This is the on/off button of a battery stand. It passes a finger's push to a small switch on a circuit board.

Depths are measured back from the flat seat behind the front panel, on the button's axis.

- Panel: hole 13.1 mm. Its outer face is about 2.5 mm in front of the seat. The button goes in from behind, must not fall out, and should stand slightly proud.
- Switch: plunger tip at 7.05 mm. It clicks after 0.3 mm.
- A rubber plug, 3.5 mm across and 3 mm long, is fixed to the button and presses the plunger. Leave it 0.4 mm clear at rest, and let it yield 0.65 mm after the click.
- Return spring: 5.5 mm outside, 4.7 mm inside, 6.5 mm long when fitted. It stands on a plate at 4.7 mm, which has a 4.2 mm hole for the plug.
- A hard push of 50 N must go into that plate and not into the switch.
- 60,000 a year are needed.

The strokes add up to 0.4 + 0.3 + 0.65 = 1.35 mm, and the button must then hit something solid. So I mould it as a cup in PC-ABS, with a stem in the middle and a skirt round it.

The skirt ends 3.35 mm behind the seat, exactly 1.35 mm short of the plate. It is about 1.2 mm thick, so 50 N gives only 50/43 = 1.2 MPa.

The stem is 3.5 mm across at its end, to match the plug, and ends at 3.65 mm. With the 3 mm plug that leaves the 0.4 mm gap. The spring sits round the stem, against the underside of the 1.6 mm face. A solid stem would be 3.7 mm thick at its root, 2.3 times the face, and would leave a sink mark in the middle of the face. So I core the stem from its end, 5.4 mm deep, with a hole 1.9 mm across at the mouth and 1.7 mm at the bottom. That leaves a wall of 0.8 to 1 mm, and the plug covers the hole.

The body is 12.6 mm across, with 0.25 mm of play a side. A 14.4 mm flange, 1.1 mm thick, keeps it behind the panel. The face stands 3.4 mm above the seat, about 0.9 mm proud, with a 1.2 mm bevel. The mould parts at the flange, where the gate stays hidden.

The model, in OpenSCAD:

```openscad
/* Button. Z = 0 is the seat and Z points out toward the finger, so the brief's depths are negative here.

SWITCH_X, CAMERA_Y, RETAINER_Y, BUTTON_FACE, BUTTON_SEAT and TIP_Y are distances forward from the upright axis on which the stand turns.
RETAINER_Y is the front of the plate that stops the button; CAMERA_Y and TRUNNION_SEAT serve only to place it.
*/

$fn = 96;

SWITCH_X = 16.6;
SWITCH_TIP = 2.75;
SWITCH_TRAVEL = 0.3;
CAMERA_Y = 23.5;
TRUNNION_SEAT = 3.6;
RETAINER_Y = CAMERA_Y - TRUNNION_SEAT / 2;
BUTTON_D = 12.6;
BUTTON_FACE = 29.8;
BUTTON_BEVEL = 1.2;
BUTTON_SEAT = 26.4;
BUTTON_FLANGE = 14.4;
BUTTON_T = 1.6;
TIP_D = 3.5;
TIP_L = 3;
BUTTON_PLAY = 0.4;  // the gap before the switch
TIP_GIVE = 0.65;    // what the rubber tip yields after it has clicked
BUTTON_TRAVEL = BUTTON_PLAY + SWITCH_TRAVEL + TIP_GIVE;
TIP_Y = SWITCH_X + SWITCH_TIP + BUTTON_PLAY;

face = BUTTON_FACE - BUTTON_SEAT;
stop = RETAINER_Y + BUTTON_TRAVEL - BUTTON_SEAT;
tip = TIP_Y + TIP_L - BUTTON_SEAT;
r = BUTTON_D / 2;

module button() {
    // points (radius, height)
    rotate_extrude()
        polygon([
            [0, face],
            [r - 0.05 - BUTTON_BEVEL, face],
            [r - 0.05 * (1 - BUTTON_BEVEL / face), face - BUTTON_BEVEL],
            [r, 0],
            [BUTTON_FLANGE / 2, 0],
            [BUTTON_FLANGE / 2, -1.1],
            [r, -1.1],
            [r - 0.05, stop],
            [r - 1.25, stop],
            [r - 1.4, face - BUTTON_T],
            [TIP_D / 2 + 0.1, face - BUTTON_T],
            [TIP_D / 2, tip],
            // cores the stem, so that the face doesn't sink
            [0.95, tip],
            [0.85, tip + 5.4],
            [0, tip + 5.4]
        ]);
}

button();
```
